This part joins a ball nut to the stage of a shake table and meets its end stops. Datum: the screw's axis and the upright plane through the stage screws; the nut points forward.

- Stage: underside 54 mm up, less a 0.2 to 0.8 mm shim. Two M6 screws, 58 mm apart, 8 kN each; a 6 mm dowel between them.
- Nut flange: 70 x 12.7 mm, pilot 39.95 x 2.5 mm, four M6 on a 56 mm circle. The nut reaches 73.6 mm from its seat, but may not pass 73 mm forward.
- Bumpers, 16 mm, at ±31.75 mm: the front pair 36.5 mm below the axis, met 3.5 mm forward; the rear pair 24 mm above, met 21.9 mm back.
- Sensor flag: 38.1 mm to the right, looking forward, two M4 at ±10 mm height, 5.5 mm back.
- Base: 50.8 mm below.
- Loads: 1,120 N driving; 4.65 kN on either bumper pair, half of it passed to the nut.

The bumpers fix the body's thickness at 25.4 mm. Seated on its front face, the nut would reach 77.1 mm forward. A recess 5 mm deep brings that to 72.1 mm.

The top must not rock on the stage. Driving gives 1,120 N x 53.5 mm = 60 N m, and the 3.5 mm in front of the screws would hold only 56 N m. So a head 41.3 mm long reaches forward over the flange, 1 mm clear of it, and gives 19.4 mm in front. At the front bumpers the moment is 294 N m the other way; 16 kN over the rear heel holds about 340 N m.

The foot ends 44.5 mm below the axis, level with the bumpers' lower edge and clear of the base. Bending beside the bore, where two of the flange's screw holes weaken it, is about 95 MPa, comfortable for 6061. The bracket is milled from solid, with a 40 mm H7 seat for the pilot and a pressed dowel to place the stage.

CAD program (build123d, mm):

```python
"""Nut bracket. The origin is on the screw's axis at the back face, 21.9 mm behind the stage screws; z points forward, y up and x to the left."""

import math
from build123d import *

BASE_T = 9.5
STAGE_T = 9.7
HEIGHT = 124
EDGE = 0.5
LEAD_IN = 0.5
STAGE_Z = HEIGHT - STAGE_T
PITCH = {3: 0.5, 4: 0.7, 5: 0.8, 6: 1}
BLIND = {3: (8.5, 10.5), 4: (10, 12.5), 5: (13.5, 16), 6: (15, 18)}  # depth of thread, depth of drill
DOWEL_D = 6
DOWEL_FIT = 0.02
DOWEL_SEAT = 6.5
REAM_STOCK, REAM_SHORT = 0.2, 1
AXIS_H = 50.8
AXIS_Z = BASE_T + AXIS_H
FLANGE_D = 70
FLANGE_PCD = 56
FLANGE_PILOT = 40
FLANGE_SEAT = 3
RECESS_D, RECESS_DEPTH = FLANGE_D + 1, 5  # the flange is let into the bracket, so that the nut clears the bearing cover in a runaway
BRACKET_Y, BRACKET_W, BRACKET_T, BRACKET_DROP, BRACKET_HOLES = -110, 76.2, 25.4, 44.5, 58
BRACKET_FACE = BRACKET_Y - 3.5
BRACKET_BACK = BRACKET_FACE + BRACKET_T
HEAD_L, HEAD_UNDER = 41.3, FLANGE_D / 2 + 1  # the bracket's head reaches over the flange, for a heel on each side of its screws
HEEL = BRACKET_BACK - BRACKET_Y
BRACKET_BORE = 32
SHIM_T = 0.5  # picked from 0.2 to 0.8 in steps of 0.05, to suit the height of the spacers
BRACKET_TOP = STAGE_Z - SHIM_T - AXIS_Z
FLAG_Y = -104.5
FLAG_HOLES = 20
UP = (0, 0, 0)
DOWN = (180, 0, 0)
AFT = (-90, 0, 0)
LEFT = (0, -90, 0)
ON, UNDER = (Align.CENTER, Align.CENTER, Align.MIN), (Align.CENTER, Align.CENTER, Align.MAX)
SIDES = (-1, 1)


def at(x, y, z, turn=UP):
    return Location((x, y, z), turn)


def bolt_circle(d, start=0):
    return [(d / 2 * math.cos(math.radians(a)), d / 2 * math.sin(math.radians(a))) for a in range(start, 360, 90)]


FLANGE_SCREWS = bolt_circle(FLANGE_PCD)


def disc(d, z0, z1, mode=Mode.ADD):
    with Locations((0, 0, z0)):
        Cylinder(d / 2, z1 - z0, align=ON, mode=mode)


def bored(places, d, depth):
    with Locations(*places):
        Cylinder(d / 2, depth, align=UNDER, mode=Mode.SUBTRACT)


def drilled(places, d, depth):
    """A blind hole that ends in the point of a 140 degree drill."""
    bored(places, d, depth)
    with Locations(*[p * at(0, 0, -depth, DOWN) for p in places]):
        Cone(d / 2, 0, d / 2 * math.tan(math.radians(20)), align=ON, mode=Mode.SUBTRACT)


def tapped(places, m, depths=None):
    thread, drill = depths or BLIND[m]
    drilled(places, m - PITCH[m], drill)
    bored(places, m, thread)


def reamed(places, d, depth):
    drilled(places, round(d) - REAM_STOCK, depth + REAM_SHORT)
    bored(places, d, depth)
    sunk(places, d, d + 0.6)


def sunk(places, d, mouth):
    """A 90 degree countersink or lead-in on a hole of diameter d."""
    with Locations(*places):
        Cone(d / 2, mouth / 2, (mouth - d) / 2, align=UNDER, mode=Mode.SUBTRACT)


def rims(part):
    """The outer edges of the lowest and the highest face."""
    faces = part.faces().filter_by(Plane.XY).sort_by(Axis.Z)
    return faces[0].outer_wire().edges() + faces[-1].outer_wire().edges()


with BuildPart() as bracket:
    with Locations((0, (BRACKET_TOP - BRACKET_DROP) / 2)):
        Box(BRACKET_W, BRACKET_TOP + BRACKET_DROP, HEAD_L, align=ON)
    chamfer(rims(bracket), EDGE)
    with Locations((0, HEAD_UNDER, BRACKET_T)):
        Box(BRACKET_W, HEAD_UNDER + BRACKET_DROP, HEAD_L, align=(Align.CENTER, Align.MAX, Align.MIN), mode=Mode.SUBTRACT)
    disc(BRACKET_BORE, 0, BRACKET_T, Mode.SUBTRACT)
    floor = BRACKET_T - RECESS_DEPTH
    disc(RECESS_D, floor, BRACKET_T, Mode.SUBTRACT)
    bored([at(0, 0, floor)], FLANGE_PILOT, FLANGE_SEAT)  # H7
    sunk([at(0, 0, floor)], FLANGE_PILOT, FLANGE_PILOT + 2 * LEAD_IN)
    tapped([at(x, y, floor) for x, y in FLANGE_SCREWS], 6)
    tapped([at(s * BRACKET_HOLES / 2, BRACKET_TOP, HEEL, AFT) for s in SIDES], 6)
    reamed([at(0, BRACKET_TOP, HEEL, AFT)], DOWEL_D - DOWEL_FIT, DOWEL_SEAT)
    tapped([at(-BRACKET_W / 2, s * FLAG_HOLES / 2, BRACKET_BACK - FLAG_Y, LEFT) for s in SIDES], 4)

result = bracket.part
```
